Where the air hose or the mains cable enters an assembly machine, the connection must sit in a pocket behind the machine's end face, so that passing feet and trolleys do not catch it. The end face is 1.5 mm steel sheet with a 103 x 103 mm opening, and the pocket starts at its inner face, centred on the opening; the hose fitting or cable gland has an M22 barrel and a 27 mm hexagon, stands up to 18 mm proud of its mounting face, and must be reached by hand and spanner. Indoors, the pocket carries only a stray pull on the hose or cable, and at two in each machine 200 are needed a year.

A shallow pan folded from one piece of 1.5 mm DC01 does the job. It is 106 mm square outside, so its inner walls line up with the 103 mm opening and its rim lands on the back of the sheet, where it is welded.

The pan is 40 mm deep. From its floor to the machine's outer face is also 40 mm, so an 18 mm fitting stays 22 mm behind that face. Round the 27 mm hexagon there are 38 mm to each wall for fingers or a socket spanner. A flat spanner is too long to lie in the pocket, so the hexagon is tightened with a deep 27 mm socket before the hose or cable goes in. The gland's cap is tightened last, once the cable is in, with a slotted deep socket that slips over the cable from the side. One central 22.5 mm hole takes either connection, so both pockets are the same piece.

The four flanges stop short of each other and leave 2.8 mm gaps at the corners. They can then be folded without relief cuts or corner welds. The last two need a press brake with a 100 mm punch, which fits between the first two, 103 mm apart; a full-width blade would strike them. The pan is coated together with its panel.

The model, in FreeCAD:

```python
"""Inlet box. z = 0 is the back of its floor; z points out of the machine, and the rim at z = 40 meets the end face's inner side."""

import math
import FreeCAD as App
import Part
from FreeCAD import Vector

SHEET = 1.5
BEND_R = 1.5
PANEL_HOLE = 22.5
INLET_BOX = (106, 106, 40)


def bent_line(x, z, r, depth):
    """Edges of a U in the XZ plane, from rim to rim, with its two corners rounded."""
    m = r * (1 - math.sqrt(0.5))
    return [
        Part.LineSegment(Vector(-x, 0, depth), Vector(-x, 0, z + r)).toShape(),
        Part.Arc(Vector(-x, 0, z + r), Vector(-x + m, 0, z + m), Vector(-x + r, 0, z)).toShape(),
        Part.LineSegment(Vector(-x + r, 0, z), Vector(x - r, 0, z)).toShape(),
        Part.Arc(Vector(x - r, 0, z), Vector(x - m, 0, z + m), Vector(x, 0, z + r)).toShape(),
        Part.LineSegment(Vector(x, 0, z + r), Vector(x, 0, depth)).toShape(),
    ]


def folded(across, along, depth):
    """A floor with two flanges, square bends, running along y."""
    x = across / 2
    outside = bent_line(x, 0, BEND_R + SHEET, depth)
    inside = bent_line(x - SHEET, SHEET, BEND_R, depth)
    left, right = [Part.LineSegment(Vector(s * x, 0, depth), Vector(s * (x - SHEET), 0, depth)).toShape() for s in (-1, 1)]
    section = Part.Face(Part.Wire(outside + [right] + inside[::-1] + [left]))
    reach = along / 2 - SHEET - BEND_R - 0.5
    section.translate(Vector(0, -reach, 0))
    return section.extrude(Vector(0, 2 * reach, 0))


def pan(w, h, depth):
    """A tray with four flanges and open corners."""
    sides = folded(w, h, depth)
    ends = folded(h, w, depth).rotated(Vector(0, 0, 0), Vector(0, 0, 1), 90)
    return sides.fuse(ends).removeSplitter()


def make_inlet_box():
    hole = Part.makeCylinder(PANEL_HOLE / 2, SHEET + 2, Vector(0, 0, -1))
    return pan(*INLET_BOX).cut(hole)


result = make_inlet_box()
Part.show(result)
```
